Your part locks the folding arm of a drone, open or folded, and is worked by hand.

Measure x outward along the arm from the hinge. The fixed side ends in a shoulder at x 13, with a nose on to x 23. The nose is a segment, 7.5 mm deep, of a round 29.96 mm in diameter; the swinging side, 30 mm in diameter, lies beside it and fills the rest of the round. The swinging side carries an M30 x 1.5 male thread from x 24 to 44, then a smooth 30 mm diameter, which is fitted after your part. A rivet head begins at x 70 and ends the travel.

Locked, the part bears on the shoulder and covers the nose. Unlocked, it must clear the nose completely without leaving the thread. With the arm folded, its end bears on a flat, again at x 13.

The rotor pulls up with 34 N at x 440. Vibration must not loosen the lock. Rain, grit, -20 to 50 C. We need 1,200 a year.

The joint wants a stiff ring that clasps the nose to the swinging side and screws back out of the way. Everything on it is round, so it is turned from 6061-T6 tube and anodised.

It is 46 mm long, from x 13 to 59. That leaves 11 mm of travel to the rivet, 1 mm more than the nose is long; unscrewing takes a little over seven turns. Only 9 mm of the bore is threaded, and the male thread is 20 mm long, so the full thread stays engaged all the way.

Over the nose the bore is 30.1 mm, a 0.14 mm clearance; over the swinging side beside it, 0.1 mm is left. The outside is 34 mm. The rotor's moment at the nose's end is 34 N x 417 mm, or 14 N m. The hinge takes part of it; all of it would give about 10 MPa in that wall.

Near the outer end a groove 31.6 mm in diameter holds a 30 x 1 O-ring. It is squeezed by a fifth against the smooth part behind the thread, and its drag keeps the sleeve from shaking loose.

The part in build123d (millimetres):

```python
"""Lock sleeve."""

import math
from build123d import *

ARM_D = 30
DRAFT = 0.7
HEAD_L = 13
LOCK_START = 24
LOCK_LAND = 9
SLEEVE_D, SLEEVE_L = 34, 46
LOCK_RING_X = 55
LOCK_GROOVE_D = 31.6
LOCK_GROOVE_W = 1.3


def tan(degrees):
    return math.tan(math.radians(degrees))


def outline(plane, *points, r=0):
    with BuildSketch(plane) as sketch:
        Polygon(*points, align=None)
        if r:
            fillet(sketch.vertices(), r)
    return sketch.sketch


def long_section(*points):
    """(x, radius) points, to revolve about x."""
    return outline(Plane.XY, *points)


def peg(d, length, plane, draft=DRAFT):
    """A round boss or core pin that narrows along the plane's normal."""
    return Solid.make_cone(d / 2, d / 2 - length * tan(draft), length, plane) if draft else Solid.make_cylinder(d / 2, length, plane)


start, end, r, loose = HEAD_L, HEAD_L + SLEEVE_L, SLEEVE_D / 2, ARM_D / 2 + 0.15
with BuildPart() as sleeve:
    revolve(long_section((start, ARM_D / 2 + 0.45), (start, r - 0.5), (start + 0.5, r), (end - 0.8, r), (end, r - 0.8), (end, loose), (LOCK_START + LOCK_LAND, loose),
                         (LOCK_START + LOCK_LAND, ARM_D / 2), (LOCK_START, ARM_D / 2), (LOCK_START, ARM_D / 2 + 0.05), (start + 0.4, ARM_D / 2 + 0.05)), Axis.X)
    add(peg(LOCK_GROOVE_D, LOCK_GROOVE_W, Plane.YZ.offset(LOCK_RING_X - LOCK_GROOVE_W / 2), 0), mode=Mode.SUBTRACT)  # the O-ring's groove; the ring drags on the smooth 30 mm diameter behind the thread, so that the sleeve can't shake loose

result = sleeve.part
```
